- Shaft for a string pulley in a toy crane. The same piece also ties beams together elsewhere in the crane.
- It turns in round 4.9 mm holes in two beams, whose outer faces are 31.8 mm apart and middles 24 mm apart. It must not stick out.
- The pulley is 14 mm wide and sits midway in the 16.2 mm between the beams. Its cross-shaped hole is 4.66 mm over the tips with slots 1.88 mm wide. Pulley and shaft turn together.
- Speed is about 140 rpm, dry, indoors. The worst pull in the string is 3.8 N, when the hook jams against the jib. The string turns through a right angle over the pulley.
- Children push it in and pull it out by hand, many times.
- 400,000 a year.

The shaft must drive one hole and run in two others. A cross section does both: the arms key the pulley, and their rounded tips form a 4.7 mm circle that runs in the 4.9 mm holes with 0.2 mm of play.

In the pulley, the tips are 0.04 mm larger than the hole, so it stays put but can be pushed along. The arms are 1.84 mm thick, 0.04 mm under their slots; they only drive and add no friction to pushing.

Acetal slides dry against the beams and takes repeated fitting. It is injection-moulded to 31.4 mm, so each end lies 0.2 mm inside the beams' outer faces while the pulley sits midway. The pulley takes the shaft along, and with a 14 mm hub it has 1.1 mm of room on each side: a 31.8 mm shaft could stick out by 1.1 mm, and this one still by 0.9 mm. So the pulley's designer is asked to lengthen the hub from 14 to 15.8 mm, which leaves 0.2 mm on each side, as between other neighbouring pieces. With the shaft centred in that hub, an end comes flush at most. A shaft short enough for the 14 mm hub, 29.6 mm, would barely reach the grips that hold it where it ties beams together. The tips are bevelled at both ends so that a child finds the hole.

The string pulls both along the jib and down, so the shaft carries 3.8 N x √2 = 5.4 N. With all of it at mid-span, 5.4 N x 24 mm / 4 = 32 N·mm. The section modulus is about 7 mm³, so the stress is near 5 MPa, far below what acetal bears.

The model, in build123d:

```python
"""Axle 4."""

from functools import cache
from build123d import *

PITCH = 8
GAP = 0.2  # between neighbouring pieces
AXLE_D, AXLE_ARM = 4.7, 1.84  # tips 0.2 under the pin hole
SHIFT = 0.2  # room on each side of the pulley, which takes the shaft along, once its hub is 15.8 instead of 14


def cross(across, arm):
    with BuildSketch() as section:
        Rectangle(across + 1, arm)
        Rectangle(arm, across + 1)
        Circle(across / 2, mode=Mode.INTERSECT)
    return section.sketch


@cache
def turned(*outline):
    """A solid about z from its outline in (radius, z)."""
    with BuildPart() as part:
        with BuildSketch(Plane.XZ):
            with BuildLine():
                Polyline(*outline, close=True)
            make_face()
        revolve(axis=Axis.Z)
    return part.part


def spindle(*half):
    """A full solid about z, alike on both sides of z = 0; the outline runs outward from there."""
    both = [(r, -z) for r, z in reversed(half) if z] + list(half)
    return turned((0, both[0][1]), *both, (0, both[-1][1]))


@cache
def axle(modules, less=0.0):
    """less: what each end stays short of flush."""
    end, r = (modules * PITCH - GAP) / 2 - less, AXLE_D / 2
    with BuildPart() as part:
        extrude(cross(AXLE_D, AXLE_ARM), amount=end, both=True)
        add(spindle((r + 0.2, end - 0.8), (r - 0.6, end)), mode=Mode.INTERSECT)
    return part.part


result = axle(4, less=SHIFT)
```
